- The front axle of a glass lifter does not turn. It carries two free wheels and slides sideways through the chassis, 50 mm each way, to place a pane.
- Datum: the axle's middle.
- Chassis: two plain bushes, bore 35 mm and 15 mm long, centred 130 mm either side, with wiper seals out to 146 mm.
- End plates: 10 mm thick, bore 25 mm, inner faces 204 mm either side. They must be held square and push the axle along.
- Wheels: centred 265 mm either side on ball bearings of 25 mm bore. The stack of inner rings runs from the end plate to 300 mm and must be clamped.
- Load: 5.9 kN on a wheel slid in to 85 mm from its bush, or 4.5 kN on one slid out to 185 mm.
- Grit and rain reach the sliding surface.
- 120 a year.

Two diameters follow from the neighbours: 35 mm for the bushes and 25 mm for end plates and bearings. What remains is strength, surface and clamping.

The weakest section is the 25 mm journal at its shoulder, 61 mm inside the wheel's centre. There 5,900 N × 61 mm / 1,528 mm³ gives 236 MPa. The 35 mm part sees 4,500 × 185 / 4,173 = 199 MPa at the bush. Potholes can double that to 472 MPa, so the steel is 42CrMo4, quenched and tempered, which yields at 750 MPa.

In a sharp inner corner at the shoulder, stress peaks at three times the 236 MPa or more, and a crack can start. So each corner has a radius of 1 mm, which brings the peak down to about twice. The end plates' designer is asked for a chamfer of 1.5 mm at both mouths of the 25 mm bore: it clears the radius, whichever way round a plate is fitted. The plates don't have it yet, and without it they would stop on the radius, short of the shoulder.

The bar is turned at both ends, then ground and hard-chromed, because the wipers drag grit over it. It is 34.9 mm across: the 0.1 mm of play lets it bend a little without binding in the short bushes.

Shoulders at 204 mm locate the end plates. The axle ends at 299.5 mm, half a millimetre inside the bearing stack, so a washer under an M10 bolt in each tapped end clamps plate and inner rings against the shoulder.

The model, in build123d:

```python
"""Axle, along z, with its middle at the origin.

Of HOLES, only the entry "axle" is cut here. The other entries, with their sizes and comments, belong to other parts of the machine.
"""

import math
from collections import namedtuple
from build123d import *

AXLE_D = 35
JOURNAL_D = 25
AXLE_SHOULDER = 204
AXLE_END = 299.5
GUIDE_Y = -80
BUSH_SCREWS = 35
AXLE_PLAY = 0.1
PLATE = 8
LUG = 10
SHEET = 2
TRAY_X = 254
TRAY_Z = 220
TRAY_T = 3
BATTERY_Y = 238
STRAP_SCREW_X = 236
RESERVOIR_AT = (86, 82)
PORT_R = 23
DRAIN_Y = 50
PUMP_AT, PUMP_SCREWS = (92, -60), 54
CONTROLLER_Y, CONTROLLER_SCREWS, CONTACTOR_Y, FUSE_Y, SMALL_SCREWS = -60, 68, 50, 100, 27
SIDE_FUSES_AT = (92, 19)  # the blade fuses on the left, the actuators' fuse on the right
WING_SCREW_Y, WING_SCREW_Z = (175, 301), 240
MAST_T = 6
MAST_GLANDS = (-234, -262, -290)
MAST_SCREWS = [(-38, h) for h in (-284, -414, -544)]
LEAD_CLIP_AT = (-42, 995)
LEAD_CLIP_REACH = 14
STEERING_TUBE_D = 56
STEERING_BORE = 36
GUARD_Z = 290
COLLAR_Z = 316
THRUST_WASHER = (38, 62, 1.5)
NIPPLE_Z = 365
TILLER_X = 20
TILLER_T = 6
CROSS_BOLT_Z = 590
STRIP_SCREWS = [(0, -35), (0, 135)]
OVERLOAD_X = 15
OVERLOAD_H = 60
OVERLOAD_SCREWS = [(-15, 45), (18, 15)]
PLUNGER_IN = 33
LEG_TUBE = 40
LATCH_AT = 68
LATCH_SCREWS = [(x, y) for x in (-18, 18) for y in (-11.5, 11.5)]
BOOM_V = 145
BOOM_H = 120
BOOM_W = 80
BOOM_WALL = 5
FORK_S = BOOM_W / 2
WEAR_U = 885
WEAR_SCREWS = 14
BLOCK_SCREWS = (26, 12)
TELE_REAR, TELE_FRONT = (188, 50), (866, 50)
CAP_SCREW = (-56, 20)
VALVE_U = 60
VALVE_SCREWS = (-33, 212)
VALVE_SIDE_SCREWS = [(VALVE_U + k * 24, 174) for k in (1, -1)]
FLAG_SCREW, BOOM_FLAG_ANGLE = 32, 73
CHAIN_LOW = 165
TROUGH_SCREWS = (630, 790)
JUNCTION_AT, MANIFOLD_AT, MANIFOLD_ANGLE, BLOCK_HOLES = (555, 270), (985, 190), -38, 18
TILT_AT = (1218, 81)
CENTRES = 148.5
CHAIN_SLOPE = 5.4
ROCKER_L = 218
TILT_REAR = (430, 278)
PIN_D = 25
MEDIUM_PIN_D = 20
SMALL_PIN_D = 16
BOSS_L = 16
THROW = 5
ECCENTRIC_T = BOSS_L / 2
ECCENTRIC_SET = 15
SLOT_R = 35
SMALL_SEAT = 18
FORK_W = BOOM_W + 2 * LUG
DISC_T = 12
SWING_N = 150
SECTOR_W = 24
LOCK_D = 20
LOCK_R = 48
LOCK_GRIP_D = 36
LOCK_GRIP_H = 16
LOCK_CROSS_ANGLE = -35
FORK_FRONT = 216
NUT_N = 314.2
NUT_PIN_N = NUT_N + 18.5  # 1 over the floor of the castle nut's slots, so that the nut can go back to the next slot
INDEX_R = 60
INDEX_HOLES = 16
BOLT_N = 203
BOLT_D = 12
BOLT_SCREWS = [(x, y) for x in (-20, 20) for y in (-20, 20)]
BAR = 40
BAR_END = 580
SLEEVE = 45
UPRIGHT = 35
UPRIGHT_L = 700
HOLDER = 40
STOP_BOLT_IN = 11
PAD_PORT_R = 51
PAD_MOULD_R = 58  # three blind holes locate the back plate in its mould
G14, G14_PITCH = 13.16, 1.337  # vacuum ports G1/4, ISO 228
BOX_AT = (-153, -512, 30)
BOX_TAB = (190, 45)
DRIVERS, DRIVER_SCREWS = [(-46, 10), (0, 10), (46, 10), (-46, -95), (0, -95)], 40  # telescope, side shift, tilt, and both channels of the lift controller
BOARD_Y = 110
BOARD_HOLES = [(x, y) for x in (-60, -20, 20, 60) for y in (-40, 40)]
LID_SCREWS = (50, 67)
CHARGER_AT = (-7, 48)
CHARGER_SCREWS = 94


def sin(angle):
    return math.sin(math.radians(angle))


def cos(angle):
    return math.cos(math.radians(angle))


def tan(angle):
    return math.tan(math.radians(angle))


def polar(radius, angle, about=(0, 0)):
    return about[0] + radius * cos(angle), about[1] + radius * sin(angle)


X, Y, Z = Vector(1, 0, 0), Vector(0, 1, 0), Vector(0, 0, 1)
SIDES = (1, -1)


def seat(at, z=Z, x=None):
    """The place of a piece whose origin lies at a point, with its z and x axes in the given directions."""
    return Location(Plane(origin=at, x_dir=x or (Y if abs(Vector(z).normalized().X) > 0.9 else Vector(z).cross(X).cross(Vector(z))), z_dir=z))


STEERING_TUBE_LOW = COLLAR_Z + THRUST_WASHER[2]
ROCKER_AT = polar(CENTRES, 180 - CHAIN_SLOPE, TILT_AT)
ECCENTRIC_ANGLE = -90 - CHAIN_SLOPE - ECCENTRIC_SET
ECCENTRIC_AT = polar(THROW, ECCENTRIC_ANGLE, ROCKER_AT)
TENSION_BOLT_AT = polar(SLOT_R, ECCENTRIC_ANGLE + ECCENTRIC_SET, ECCENTRIC_AT)
PORT_SPOTS = (180, 60, -60)  # check valve, filter and switch, in degrees from the rear
Bore = namedtuple("Bore", "kind d at depth along pitch blind", defaults=((0, 0, -1), None, False))
COARSE = {3: 0.5, 4: 0.7, 5: 0.8, 6: 1, 8: 1.25, 10: 1.5, 12: 1.75}


def bores(kind, d, thickness, *spots, pitch=None):
    """Holes through a plate that lies on z = 0."""
    return [Bore(kind, d, (*spot, thickness), thickness, pitch=pitch) for spot in spots]


def cross_hole(d, z):
    """The hole for the swing lock's cross pin, through a diameter d."""
    return Bore("drill", 5, (*polar(d / 2, LOCK_CROSS_ANGLE), z), d, (*polar(-1, LOCK_CROSS_ANGLE), 0))


DECK_SCREWS = [
    *((k * PUMP_AT[0], PUMP_AT[1] + j * PUMP_SCREWS) for k in SIDES for j in SIDES),
    *((0, CONTROLLER_Y + j * CONTROLLER_SCREWS) for j in SIDES),
    *((k * SMALL_SCREWS, y) for y in (CONTACTOR_Y, FUSE_Y) for k in SIDES),
    *((k * SIDE_FUSES_AT[0] + j * SMALL_SCREWS, SIDE_FUSES_AT[1]) for k in SIDES for j in SIDES),
]
DRAINS = [(k * RESERVOIR_AT[0], DRAIN_Y) for k in SIDES]
LID_NUT_HOLES = [Bore("drill", 5.4, (k * LID_SCREWS[0], 0, LID_SCREWS[1]), SHEET, (0, -1, 0)) for k in SIDES]
HOLES = {
    "chassis_side": [Bore("ream", 23, (0, GUIDE_Y, 0), PLATE, (-1, 0, 0))],
    "deck": bores("tap", 5, PLATE, *DECK_SCREWS) + bores("tap", G14, PLATE, *DRAINS, pitch=G14_PITCH),
    "lift_foot_lug": bores("ream", SMALL_PIN_D, LUG, (0, 0)),
    "upper_leg_lug": bores("ream", SMALL_PIN_D, LUG, (0, 0)),
    "lower_leg_lug": bores("ream", SMALL_PIN_D, LUG, (0, 0)),
    "battery_tray": bores("drill", 8.7, TRAY_T, *((k * STRAP_SCREW_X, BATTERY_Y) for k in SIDES)) + [Bore("drill", 8.7, (k * TRAY_X, y, WING_SCREW_Z - TRAY_Z), TRAY_T, (-k, 0, 0)) for k in SIDES for y in WING_SCREW_Y],
    "reservoir_cap": bores("tap", G14, PLATE, *(polar(PORT_R, 90 + angle) for angle in PORT_SPOTS), pitch=G14_PITCH),
    "right_mast_side": bores("tap", 5, MAST_T, *MAST_SCREWS),
    "mast_front": bores("tap", 6, MAST_T, *((BOX_AT[2] - BOX_TAB[1], BOX_AT[1] + k * BOX_TAB[0]) for k in SIDES)) + bores("tap", 16, MAST_T, *((0, h) for h in MAST_GLANDS), pitch=1.5),
    "tail_bottom": bores("tap", 4, LUG, (LEAD_CLIP_AT[0] + LEAD_CLIP_REACH, LEAD_CLIP_AT[1])),
    "steering_tube": [Bore("tap", 6, (0, STEERING_TUBE_D / 2, NIPPLE_Z - STEERING_TUBE_LOW), (STEERING_TUBE_D - STEERING_BORE) / 2 + 0.5, (0, -1, 0))],
    "overload_lug": bores("tap", 6, LUG, *OVERLOAD_SCREWS),
    "overload_block": [
        Bore("ream", SMALL_SEAT, (0, 0, 0), PLUNGER_IN + 3, (0, 0, 1), blind=True),
        Bore("tap", 12, (0, 0, OVERLOAD_H), OVERLOAD_H - PLUNGER_IN - 3, pitch=1),
        *(Bore("drill", 6.6, (OVERLOAD_X, *spot), 2 * OVERLOAD_X, (-1, 0, 0)) for spot in OVERLOAD_SCREWS),
    ],
    "weight_collar": [Bore("tap", 8, (0, 25, 16), 12, (0, -1, 0))],
    "axle": [Bore("tap", 10, (0, 0, k * AXLE_END), 22, (0, 0, -k), blind=True) for k in SIDES],
    "guide_bar": [Bore("tap", 8, (0, 0, k * AXLE_SHOULDER), 16, (0, 0, -k), blind=True) for k in SIDES],
    "axle_bush_housing": [Bore("tap", 6, (k * BUSH_SCREWS, 0, -PLATE), PLATE, (0, 0, 1)) for k in SIDES],
    "axle_end_plate": bores("ream", JOURNAL_D, LUG, (0, 0)),
    "stabiliser_root": [Bore("ream", SMALL_PIN_D, (0, 0, LEG_TUBE / 2), LEG_TUBE), *(Bore("tap", 5, (LATCH_AT + x, y, LEG_TUBE / 2), 9, blind=True) for x, y in LATCH_SCREWS)],
    "stabiliser_end": bores("tap", 12, 15, (0, 0)),
    "kingpin": [Bore("drill", 10.2, (12.5, 0, CROSS_BOLT_Z - GUARD_Z), 25, (-1, 0, 0))],
    "tiller_block": [Bore("drill", 10.2, (TILLER_X, 0, 0), 2 * TILLER_X, (-1, 0, 0)), Bore("ream", 25, (0, 0, 25), 57)],
    "tiller_back_strip": bores("tap", 5, TILLER_T, *STRIP_SCREWS),
    "control_box": [
        *bores("drill", 3, SHEET, *((x, y + k * DRIVER_SCREWS) for x, y in DRIVERS for k in SIDES)),
        *bores("drill", 4, SHEET, *((CHARGER_AT[0], CHARGER_AT[1] + k * CHARGER_SCREWS) for k in SIDES)),
        *bores("drill", 4.2, SHEET, *((x, BOARD_Y + y) for x, y in BOARD_HOLES)),
    ],
    "control_box_top": LID_NUT_HOLES,
    "control_box_bottom": LID_NUT_HOLES,
    "outer_boom": [
        *(Bore("drill", 6.6, (WEAR_U, k * BOOM_H / 2, j * WEAR_SCREWS), BOOM_WALL, (0, -k, 0)) for k in SIDES for j in SIDES),
        *(Bore("drill", 6.6, (WEAR_U, j * WEAR_SCREWS, k * FORK_S), BOOM_WALL, (0, 0, -k)) for k in SIDES for j in SIDES),
        *(Bore("tap", 5, (CAP_SCREW[0], BOOM_H / 2, k * CAP_SCREW[1]), BOOM_WALL, (0, -1, 0)) for k in SIDES),
        *(Bore("tap", 5, (u, BOOM_H / 2, 0), BOOM_WALL, (0, -1, 0)) for u in VALVE_SCREWS),
        *(Bore("tap", 5, (u, CHAIN_LOW - BOOM_V - 26, -FORK_S), BOOM_WALL, (0, 0, 1)) for u in TROUGH_SCREWS),
    ],
    "boom_side": bores("ream", PIN_D, LUG, (0, 0)) + bores("ream", SMALL_PIN_D, LUG, TELE_REAR) + bores("tap", 8, LUG, polar(FLAG_SCREW, BOOM_FLAG_ANGLE)) + bores("tap", 5, LUG, *VALVE_SIDE_SCREWS),
    "lift_lug": bores("ream", SMALL_PIN_D, LUG, (0, 0)),
    "lifting_eye": bores("drill", 6, LUG, (14, 18), (-14, 18)),
    "inner_boom_end": bores("tap", 8, LUG, *((k * BLOCK_SCREWS[0], j * BLOCK_SCREWS[1]) for k in SIDES for j in SIDES)),
    "cheek": [
        *bores("ream", PIN_D, LUG, TILT_AT),
        *bores("ream", SMALL_PIN_D, LUG, TELE_FRONT),
        *bores("ream", MEDIUM_PIN_D, LUG, TILT_REAR),
        *bores("tap", 10, LUG, TENSION_BOLT_AT),
        *bores("tap", 5, LUG, *(polar(k * BLOCK_HOLES, 0, JUNCTION_AT) for k in SIDES), *(polar(k * BLOCK_HOLES, MANIFOLD_ANGLE, MANIFOLD_AT) for k in SIDES)),
    ],
    "chain_eccentric": bores("ream", PIN_D, ECCENTRIC_T + LUG, (-THROW, 0)),
    "rocker_plate": bores("ream", SMALL_PIN_D, PLATE, (ROCKER_L, 0)),
    "swing_sector": bores("ream", LOCK_D, DISC_T, (-LOCK_R, 0)),
    "swing_lock_pin": [cross_hole(LOCK_D, FORK_W / 2 - SECTOR_W + LOCK_GRIP_H / 2)],
    "swing_lock_grip": [cross_hole(LOCK_GRIP_D, LOCK_GRIP_H / 2), *(Bore("tap", 8, (0, k * LOCK_GRIP_D / 2, LOCK_GRIP_H / 2), 10, (0, -k, 0)) for k in SIDES)],
    "upper_fork_plate": bores("ream", PIN_D, LUG, (0, 0)) + bores("tap", 6, LUG, *((BOLT_N - SWING_N + x, y) for x, y in BOLT_SCREWS)),
    "lower_fork_plate": bores("ream", PIN_D, LUG, (0, 0)) + bores("tap", 8, LUG, (FLAG_SCREW, 0)) + bores("drill", LOCK_D + 0.5, LUG, *(polar(LOCK_R, angle) for angle in range(90, 271, 45))),
    "spindle": [Bore("drill", 5, (12, 0, NUT_PIN_N - FORK_FRONT), 24, (-1, 0, 0))],
    "index_disc": [Bore("drill", BOLT_D + 0.5, (*polar(INDEX_R, 360 * k / INDEX_HOLES), 0), 10, (0, 0, 1), blind=True) for k in range(INDEX_HOLES) if 2 * k != INDEX_HOLES],
    "crossbar_half": [Bore("drill", 6.6, (0, BAR / 2, BAR_END - STOP_BOLT_IN), BAR, (0, -1, 0))],
    "crossbar_sleeve": [Bore("drill", 9, (0, SLEEVE / 2, 20), SHEET, (0, -1, 0))],
    "upright": [Bore("drill", 6.6, (UPRIGHT / 2, 0, k * (UPRIGHT_L / 2 - STOP_BOLT_IN)), UPRIGHT, (-1, 0, 0)) for k in SIDES],
    "holder_sleeve": [Bore("drill", 9, (-HOLDER / 2, 0, 0), SHEET, (1, 0, 0))],
    "pad_stem": [Bore("tap", 8, (0, 0, 0), 16, blind=True)],
    "pad_plate": bores("tap", G14, 14, (PAD_PORT_R, 0), pitch=G14_PITCH) + [Bore("drill", 4, (*polar(PAD_MOULD_R, angle), 0), 4, (0, 0, 1), blind=True) for angle in range(60, 360, 120)],
}


def pitch_of(hole):
    return hole.pitch or COARSE[hole.d]


def pilot(hole):
    """The drill's diameter and depth for a tapped hole."""
    return round((hole.d - pitch_of(hole)) * 10) / 10, hole.depth + 3 * pitch_of(hole) * hole.blind


def outline(*corners):
    """A sketch through corners (x, y), each rounded if it has a radius as third size."""
    edges, ends = [], []
    for before, corner, after in zip((corners[-1], *corners), corners, (*corners[1:], corners[0])):
        at = Vector(*corner[:2])
        if len(corner) < 3:
            ends.append((at, at))
            continue
        back, on = (Vector(*before[:2]) - at).normalized(), (Vector(*after[:2]) - at).normalized()
        half = math.acos(back.dot(on)) / 2
        ends.append((at + back * corner[2] / math.tan(half), at + on * corner[2] / math.tan(half)))
        edges.append(Edge.make_three_point_arc(ends[-1][0], at + (back + on).normalized() * corner[2] * (1 / math.sin(half) - 1), ends[-1][1]))
    edges += [Edge.make_line(a[1], b[0]) for a, b in zip(ends, ends[1:] + ends[:1]) if (a[1] - b[0]).length > 1e-6]
    face = Face(Wire(edges))
    return Sketch([face if face.normal_at().Z > 0 else -face])


def rod(d, start, end, mode=Mode.ADD):
    line = Vector(end) - Vector(start)
    add(Solid.make_cylinder(d / 2, line.length, Plane(origin=start, z_dir=line)), mode=mode)


def lathe(*corners, at=Location(), mode=Mode.ADD):
    """Revolves a half section of corners (radius, z) about z."""
    revolve(at * (Plane.XZ * outline(*corners)), Axis(at), mode=mode)


def machine(folder):
    for hole in HOLES[folder]:
        rod(hole.d, hole.at, Vector(hole.at) + Vector(hole.along) * hole.depth, Mode.SUBTRACT)
        if hole.blind:
            d, depth = pilot(hole) if hole.kind == "tap" else (hole.d, hole.depth)
            lathe((0, 0), (d / 2, 0), (d / 2, depth), (0, depth + d / 2 / tan(59)), at=seat(hole.at, hole.along), mode=Mode.SUBTRACT)


r, journal = (AXLE_D - AXLE_PLAY) / 2, (JOURNAL_D - 0.03) / 2
# The shoulder's inner corner has a radius of 1 against cracks, and the end plate's bore needs a chamfer of 1.5 to clear it
half = [(journal - 1, AXLE_END), (journal, AXLE_END - 1), (journal, AXLE_SHOULDER, 1), (r - 1, AXLE_SHOULDER), (r, AXLE_SHOULDER - 1)]
with BuildPart() as axle:
    lathe((0, AXLE_END), *half, *((a, -z, *radius) for a, z, *radius in half[::-1]), (0, -AXLE_END))
    machine("axle")

result = axle.part
```
